Wiring and moving flexures lie open on the underside of a small positioning stage, and this part keeps dirt and fingers out while the stage's own four corners stand on the user's flat base. It fits a cross-shaped recess 0.7 mm deep, made of two rectangles about one centre, 36 × 48.4 mm and 48.4 × 33.2 mm, with 1.5 mm outer and 1.3 mm inner corners, and is held by four M2 countersunk screws on 42 × 24 mm, the 42 mm along the length of the 33.2 mm wide arm. The frame's threaded holes open at the recess floor in 90° countersinks 3.7 mm wide, which leave room for the lower part of the heads. Nothing may reach the mounting plane, and the flexures, whose undersides are 1 mm above that plane, must stay clear. Service staff remove it to reach the inside. Yearly need: 600.

The cover carries no load, so flat sheet is enough: 0.6 mm stainless steel 304, laser-cut, countersunk and electropolished. In the 0.7 mm recess it stays 0.1 mm above the mounting plane and 0.3 mm below the flexures.

Its outline is a cross, 35.8 × 48.2 mm with arms 48.2 × 33 mm, so it passes between the four corners and has 0.1 mm of play all round.

An M2 countersunk head is deeper than the sheet. Each hole is therefore 3.7 mm wide and opens to 4.5 mm at the outer face. The head bears on that short cone, ends flush, and its lower part passes through into the frame.

The model, in OpenSCAD:

```openscad
// Bottom cover, drawn upside down: z = 0 is the inner face, towards the flexures,
// and the top is the outer face, towards the mounting plane.

$fn = 96;

// a cross between the four mounting pads
COVER_W = 35.8;
COVER_L = 48.2;
WING_L = 33;
COVER_R = 1.4;
COVER_T = 0.6;
// for ISO 10642 M2
COVER_PITCH = [42, 24];
COVER_HOLE = 3.7;
COVER_SINK = 4.5;

eps = 0.01;

module cover_outline() {
    // rounds the outer and the inner corners
    offset(r = -COVER_R) offset(r = 2 * COVER_R) offset(delta = -COVER_R) {
        square([COVER_W, COVER_L], center = true);
        square([COVER_L, WING_L], center = true);
    }
}

// 90 degree countersink, open towards the top of the cover
module countersunk_hole() {
    sink_depth = (COVER_SINK - COVER_HOLE) / 2;
    translate([0, 0, -eps])
        cylinder(d = COVER_HOLE, h = COVER_T + 2 * eps);
    translate([0, 0, COVER_T - sink_depth])
        cylinder(r1 = COVER_HOLE / 2, r2 = COVER_SINK / 2 + eps, h = sink_depth + eps);
}

difference() {
    linear_extrude(COVER_T) cover_outline();
    for (x = [-1, 1], y = [-1, 1])
        translate([x * COVER_PITCH[0] / 2, y * COVER_PITCH[1] / 2, 0])
            countersunk_hole();
}
```
